This plate hangs a screwdriver beside a robot's wrist. An upright plate, which carries the driver, is fixed to its outer end.

Datum: its upper face, on the flange's axis; x runs toward the driver, in mm.
- Above: a spigot 20 across and 2.5 long, four M5 screws on a 31.5 circle at 45°, and a 5 mm pin at (0, 15.75).
- Upright: its face stands at x 80 and is 70 wide. It has clearance holes for M5 at y ±20 and 4 mm dowel holes at y ±29, all 6 below the datum. True to 0.03.
- A cable clip needs an M4 thread at (64, −10).
- The driver, at x 137, pushes back with up to 44 N and twists with 1.8 N·m.
- It rides on a 3 kg arm, so weight counts.
- 60 a year.

The upright bolts to the plate's edge, and that sets the thickness. At 12 mm, an M5 thread in the middle of the edge keeps 3.5 mm of metal above and below.

The joint is lightly loaded. 44 N acting 57 mm beyond it makes 2.5 N·m; against half the thickness that is about 420 N, or 210 N for each of the two screws. Two 4 mm dowels fix the upright's place.

The outline follows the load: round the flange it has a 26 mm radius, then it widens to the upright's 70 mm, with no metal outside that. It is laser cut from 6061 plate with 1 mm to spare at the outer end, which is milled flat to seat the upright.

A 20 mm seat, 3 mm deep, takes the spigot, and a reamed hole takes the pin. The M5 heads sit 2.5 mm deep in the underside. The plate is tumbled.

The part in build123d (millimetres):

```python
"""Tool plate. The origin is 24 mm above the brief's datum, so the plate's upper face lies at z = -24; z points up."""

from collections import namedtuple
from math import acos, atan2, cos, degrees, hypot, radians, sin, tan
from build123d import *

ADD = Mode.ADD
CUT = Mode.SUBTRACT
UPWARD = (Align.CENTER, Align.CENTER, Align.MIN)
WAYS = {"+X": (1, 0, 0), "-X": (-1, 0, 0), "+Y": (0, 1, 0), "-Y": (0, -1, 0), "+Z": (0, 0, 1), "-Z": (0, 0, -1)}
PITCH = {3: 0.5, 4: 0.7, 5: 0.8, 6: 1.0, 8: 1.25, 10: 1.5}  # ISO metric coarse
CLEAR = {3: 3.4, 4: 4.5, 5: 5.5, 6: 6.6, 8: 9, 10: 11}  # ISO 273 medium
POINT = 0.3  # height of a drill's point, in diameters
LEAD = 0.5  # lead-in chamfer
FLARE = 30  # slope of a lead-in for the work
Cut = namedtuple("Cut", "kind way at size depth cored", defaults=(0,))


def facing(way, at=(0, 0, 0)):
    return Plane(origin=at, x_dir=(0, 1, 0) if "X" in way else (1, 0, 0), z_dir=WAYS[way])


def spots(way, centre, pairs):
    plane = facing(way, centre)
    return [tuple(plane.from_local_coords((u, v, 0))) for u, v in pairs]


def polar(radius, angle):
    return radius * cos(radians(angle)), radius * sin(radians(angle))


def ring(way, centre, pcd, count, start=0):
    return spots(way, centre, [polar(pcd / 2, start + 360 * k / count) for k in range(count)])


def rods(way, points, d, length, mode=ADD, taper=0):
    with Locations(*[facing(way, p).location for p in points]):
        if taper:
            Cone(d / 2, d / 2 - length * tan(radians(taper)), length, align=UPWARD, mode=mode)
        else:
            Cylinder(d / 2, length, align=UPWARD, mode=mode)


def rod(way, at, d, length, mode=ADD, taper=0):
    rods(way, [at], d, length, mode, taper)


def spun(points, mode=ADD):
    """Revolves a profile of (radius, z) about Z."""
    with BuildSketch(Plane.XZ) as profile:
        Polygon(*[p for k, p in enumerate(points) if p != points[k - 1]], align=None)
    revolve(profile.sketch, Axis.Z, mode=mode)


def rounded(plane, width, height, r):
    with BuildSketch(plane) as outline:
        RectangleRounded(width, height, r)
    return outline.sketch


def hull(plane, circles):
    """The outline round circles of (u, v, radius), listed anticlockwise."""
    pairs = list(zip(circles, circles[1:] + circles[:1]))
    normals = [degrees(atan2(b[1] - a[1], b[0] - a[0]) - acos((a[2] - b[2]) / hypot(b[0] - a[0], b[1] - a[1]))) for a, b in pairs]
    on = lambda c, angle: Vector(c[:2]) + Vector(polar(c[2], angle))
    with BuildSketch(plane) as outline:
        with BuildLine():
            for k, (a, b) in enumerate(pairs):
                start, end = normals[k - 1], normals[k]
                ThreePointArc(on(a, start), on(a, start + (end - start) % 360 / 2), on(a, end))
                Line(on(a, end), on(b, end))
        make_face()
    return outline.sketch


def cutter(cut):
    """What one feature takes away, below its mouth at z = 0, or above it for a face."""
    kind, _, _, size, depth, cored = cut
    drilled = lambda d, deep: [(d / 2, -deep), (0, -deep - POINT * d)]
    with BuildPart() as tool:
        if kind == "face":
            Box(*size, depth, align=UPWARD)
        elif kind == "recess":
            extrude(rounded(Plane.XY, *size), -depth)
        elif kind == "flare":
            extrude(rounded(Plane.XY.offset(-depth), *size), depth, taper=-FLARE)
        elif kind == "keyway":
            with BuildSketch():
                SlotOverall(size[1], size[0], rotation=90)
            extrude(amount=-depth)
        elif kind == "countersink":
            spun([(0, 0), (size / 2, 0), (size / 2 - depth, -depth), (0, -depth)])
        elif kind == "spigot":
            spun([(size / 2 - LEAD, 0), (size / 2, -LEAD), (size / 2, -depth), (cored / 2, -depth), (cored / 2, 0)])
        elif kind == "seat":
            spun([(0, 0), (size / 2 + LEAD, 0), (size / 2, -LEAD), (size / 2, -depth), (0, -depth)])
        elif kind in ("pocket", "counterbore"):
            rod("-Z", (0, 0, 0), size, depth)
        elif kind in ("drill", "dowel"):  # a dowel's hole is reamed to its bottom, in a jig
            spun([(0, 0), (size / 2, 0), *drilled(size, depth)])
        else:
            core, more = pilot(cut)
            spun([(0, 0), (size / 2, 0), (size / 2, -depth), (core / 2, -depth), *drilled(core, depth + more)])
    return tool.part


def pilot(cut):
    """The drill ahead of a tap or reamer, and how much deeper it goes."""
    return (cut.size - PITCH[cut.size], 2 * PITCH[cut.size]) if cut.kind == "tap" else (round(cut.size - 0.2, 1), 1)


def machine(cuts):
    for cut in cuts:
        tool = cutter(cut)
        with Locations(*[facing(cut.way, p).location for p in cut.at]):
            add(tool, mode=CUT)


FLANGE_PCD = 31.5
UNION_L = 24
TOOL_T, TOOL_HALF = 12, 35
TOOL_LOW = -UNION_L - TOOL_T
UPRIGHT_X = 80
UPRIGHT_SCREWS = [(UPRIGHT_X, y, TOOL_LOW + TOOL_T / 2) for y in (-20, 20)]
UPRIGHT_DOWELS, TOOL_DOWEL = [(UPRIGHT_X, y, TOOL_LOW + TOOL_T / 2) for y in (-29, 29)], (0, FLANGE_PCD / 2, -UNION_L)
TOOL_CLIP = (64, -10, -UNION_L)
TOOL_PLATE_CUTS = [
    Cut("seat", "+Z", [(0, 0, -UNION_L)], 20, 3),
    Cut("drill", "+Z", ring("+Z", (0, 0, -UNION_L), FLANGE_PCD, 4, 45), CLEAR[5], TOOL_T + 1),
    Cut("counterbore", "-Z", ring("+Z", (0, 0, TOOL_LOW), FLANGE_PCD, 4, 45), 10, 2.5),
    Cut("tap", "+Z", [TOOL_CLIP], 4, 8.5),
    Cut("ream", "+Z", [TOOL_DOWEL], 5, 6),
    Cut("face", "+X", [(UPRIGHT_X, 0, TOOL_LOW + TOOL_T / 2)], (2 * TOOL_HALF + 4, TOOL_T + 4), 1),
    Cut("tap", "+X", UPRIGHT_SCREWS, 5, 13),
    Cut("ream", "+X", UPRIGHT_DOWELS, 4, 8),
]


def tool_plate_outline():
    return hull(Plane.XY.offset(TOOL_LOW), [(0, 0, 26), (40, 15 - TOOL_HALF, 15), (UPRIGHT_X, 1 - TOOL_HALF, 1),
                                            (UPRIGHT_X, TOOL_HALF - 1, 1), (40, TOOL_HALF - 15, 15)])


with BuildPart() as plate:
    extrude(tool_plate_outline(), TOOL_T)
    machine(TOOL_PLATE_CUTS)

result = plate.part
```
